The tail of a 20 kg uncrewed aeroplane hangs on a thin aluminium tube of 45 mm diameter, which must pull out of the pod for transport. This part receives it. Measured forward from the mouth, the tube goes in 160 mm. A 4 mm pin standing on its top, 16 mm from the mouth, must set both roll and depth. Two M6 screws come up from below at 16 and 150 mm and draw the tube down. Two plywood frames hold the part, centred 113 and 206 mm from the mouth, and their holes will be cut to suit it. Between 160 and 171 mm it must also house a round connector on a ring of its own. Tail load is 126 N, acting 977 mm behind the mouth. Twelve a year, with rain and petrol about.

The tail load bends the part most at the nearer frame: 126 N × 1.09 m = 137 N·m. A 6061-T6 tube of 48.3 × 1.5 mm takes that at 137,000/2,500 = 55 MPa, even without help from the tube inside. Its bore is 45.3 mm, so the boom slides with 0.3 mm of play, and the two screws take the play out by pulling it onto the floor.

Stock tube, sawn to 213 mm, needs little more work. That length passes both frames, projects a few millimetres beyond the far one, and leaves the connector its place ahead of the boom's front end.

Two 6.6 mm holes in the floor pass the screws. In the roof, a 4.2 mm slot runs in from the mouth and ends round, 18 mm deep. The pin comes to rest on that end exactly when the screw holes line up, so nobody has to feel for them. Plain 6061-T6 stands rain and petrol.

The part in CadQuery (millimetres):

```python
"""Boom socket."""

import cadquery as cq

CLEAR = {3: 3.4, 4: 4.5, 5: 5.5, 6: 6.6}  # ISO 273 clearance holes
SOCKET_D, SOCKET_WALL, SOCKET_Y = 48.3, 1.5, (-213, 0)
BOOM_SCREWS = (-150, -16)
BOOM_KEY = (4, 10)
KEY_SLOT = 4.2


def tube(d, wall, ends):
    """A length of round tube along Y."""
    return (
        cq.Workplane("XZ", origin=(0, ends[1], 0))
        .circle(d / 2)
        .circle(d / 2 - wall)
        .extrude(ends[1] - ends[0])
    )


def boom_screw_holes():
    return (
        cq.Workplane("XY")
        .pushPoints([(0, y) for y in BOOM_SCREWS])
        .circle(CLEAR[6] / 2)
        .extrude(-SOCKET_D)
    )


KEY_SLOT_END = BOOM_SCREWS[1] + (KEY_SLOT - BOOM_KEY[0]) / 2  # centre of the round end on which the key stops

key_slot = (
    cq.Workplane("XY")
    .slot2D(2 * abs(KEY_SLOT_END) + KEY_SLOT, KEY_SLOT, 90)
    .extrude(SOCKET_D)
)

socket = tube(SOCKET_D, SOCKET_WALL, SOCKET_Y).cut(boom_screw_holes()).cut(key_slot)

result = socket
```
